This arm lifts and trails the squeegee of a floor cleaning robot, always in dirty water; 200 a year. Measure from its pivot, y to the rear and z up. The pivot is a 10 mm pin in bushes of 12 outside, through a fork 100 wide that stays inside the arm and reaches 12 below the pin. A lift actuator pulls on a 10 mm pin at y 94, z 41; its eye sits 20 off the middle, and it can hold 2,500 N. A block 102.4 wide and 25 high is screwed between the arm's sides by M6 screws at y 101 and 123, z 10, and must tilt 5 degrees each way for setting. Behind it a carrier, pinned to the block, rolls about a lengthwise axis at z 10 and must stop at 3 degrees. Its upright, 92 wide, starts at y 132; its level plate has its top at z -10 and lies behind y 141, but further than 64.5 from the middle it runs forward beside the arm to y 84. The blades, at y 183, may see 830 N.

A channel holds fork, actuator pin and block between two sides, so I bend one from 4 mm stainless 304 and ream the pin holes in a jig. It is 103 wide inside, which leaves 1.5 mm beside the fork for the bushes' flanges and lets the block slip in. The off-centre actuator puts 69 % of 2,500 N on the nearer side: 1,720 / (10 × 4) = 43 MPa under the pin.

The rear screws pass round holes and the front ones upright slots with 4 mm of travel. Over the 22 mm between them that gives the 5 degrees. The sides run on past the web as two horns over the carrier's plate, but the horns don't stop the roll. With their feet 2.9 mm above the plate they would meet it at 3 degrees only while the block is level. The carrier tilts with the block and the horns don't: at 5 degrees of tilt the roll would stop at 0.4 degrees with the carrier's rear up, and at 4.6 with it down. So the stop goes on the block. I ask the block's designer for a 4 mm stop plate on each side, with two 6.1 mm holes, under the two screw heads in place of washers, and for screws 4 mm longer. It tilts with the block, and reaches over the carrier's plate to y 152. Its outer face lies 59.5 mm from the middle, so its foot stands 59.5 × tan 3° = 3.1 mm above the carrier's plate and meets it at 3 degrees, whatever the tilt. The horns back the stop plates from inside. Their own feet stand 6.9 mm above the carrier's plate, and still clear it by 1.5 mm at 5 degrees of tilt and 3 of roll. Until the stop plates are on, the arm misses the roll stop: with the block level, the carrier rolls to about 7 degrees before it meets the horns. The weak spot is the slots: 830 N at the blades puts about 1,130 N on each front screw, held by friction alone. That is to be tested.

CAD program (build123d, mm):

```python
"""Squeegee arm. A channel; its horns back the stop plates, which tilt with the block and end the carrier's roll. The pivot, from which the brief measures, lies at y 20, z 58 here."""

from math import cos, radians, sin
from build123d import *

LOW = (Align.CENTER, Align.CENTER, Align.MIN)
CUT = Mode.SUBTRACT
FORK, FORK_T, PIN_D = 100, 4, 10  # width across the fork, sheet thickness, pin diameter
LINK_GAP = 1.5
ARM_PIVOT = (20, 58)
ARM_Z = 36
ARM_PIN = (114, 99)
ROLL = 3
ROLL_Z = 68
CARRIER_Y = 152
PITCH_SCREWS = (121, 143)
PITCH_SLOT = 4
SQUEEGEE_Z = 44
HORN_GAP = 4  # from the horns to the fully rolled carrier, with the block level; 5 degrees of tilt take up 2.5 of it


def aim(at, way):
    """A place whose z points the given way."""
    return Plane(at, z_dir=way).location


def bar(d, length, *places, mode=Mode.ADD):
    with Locations(*places):
        Cylinder(d / 2, length, align=LOW, mode=mode)


def shape(*corners):
    """A polygon of (x, y) or (x, y, radius) corners."""
    with BuildSketch(mode=Mode.PRIVATE) as outline:
        Polygon(*[c[:2] for c in corners], align=None)
        for c in corners:
            if len(c) > 2 and c[2]:
                fillet(outline.vertices().sort_by_distance((*c[:2], 0))[0], c[2])
    return outline.sketch


def bent(line, t, r=None):
    """The section of sheet that lies t thick on the left of a line, with bends of inside radius r."""
    points, r = [Vector(*p) for p in line], r or t
    ways = [(b - a).normalized() for a, b in zip(points, points[1:])]
    near, far = [], []
    for p, u, v in zip(points, ways[:1] + ways, ways + ways[-1:]):
        turn = u.cross(v).Z
        q = p + Vector(-u.Y - v.Y, u.X + v.X) * (t / (1 + u.dot(v)))
        near.append((p.X, p.Y, 0 if abs(turn) < 1e-6 else r + t * (turn > 0)))
        far.append((q.X, q.Y, 0 if abs(turn) < 1e-6 else r + t * (turn < 0)))
    return shape(*near, *far[::-1])


ACROSS = Plane.YZ  # sketches in y and z
ALONG = Plane((0, 0, 0), x_dir=(1, 0, 0), z_dir=(0, -1, 0))  # sketches in x and z


def cross_holes(d, *spots):
    bar(d, 200, *[aim((-100, y, z), (1, 0, 0)) for y, z in spots], mode=CUT)


ARM_HALF = FORK / 2 + LINK_GAP + FORK_T
CARRIER_TOP = SQUEEGEE_Z + FORK_T
HORN_FOOT = ROLL_Z + (ARM_HALF * sin(radians(ROLL)) + CARRIER_TOP - ROLL_Z) / cos(radians(ROLL)) + HORN_GAP

(y, z), (pin_y, pin_z), end = ARM_PIVOT, ARM_PIN, CARRIER_Y - 2
with BuildPart() as arm:
    extrude(ALONG * bent([(-ARM_HALF, 130), (-ARM_HALF, ARM_Z), (ARM_HALF, ARM_Z), (ARM_HALF, 130)], FORK_T, 5), 200, both=True)
    extrude(ACROSS * shape((y - 16, ARM_Z), (end, ARM_Z), (end, HORN_FOOT), (end + 22, HORN_FOOT), (end + 22, ROLL_Z + 6, 8), (pin_y + 10, pin_z + 14, 12),
                           (pin_y - 10, pin_z + 14, 12), (y - 16, z + 12, 12)), FORK, both=True, mode=Mode.INTERSECT)
    cross_holes(12, ARM_PIVOT)
    cross_holes(PIN_D, ARM_PIN)
    cross_holes(6.6, (PITCH_SCREWS[1], ROLL_Z))
    with BuildSketch(ACROSS):
        with Locations((PITCH_SCREWS[0], ROLL_Z)):
            SlotCenterToCenter(PITCH_SLOT, 6.6, rotation=90)
    extrude(amount=FORK, both=True, mode=CUT)

result = arm.part
```
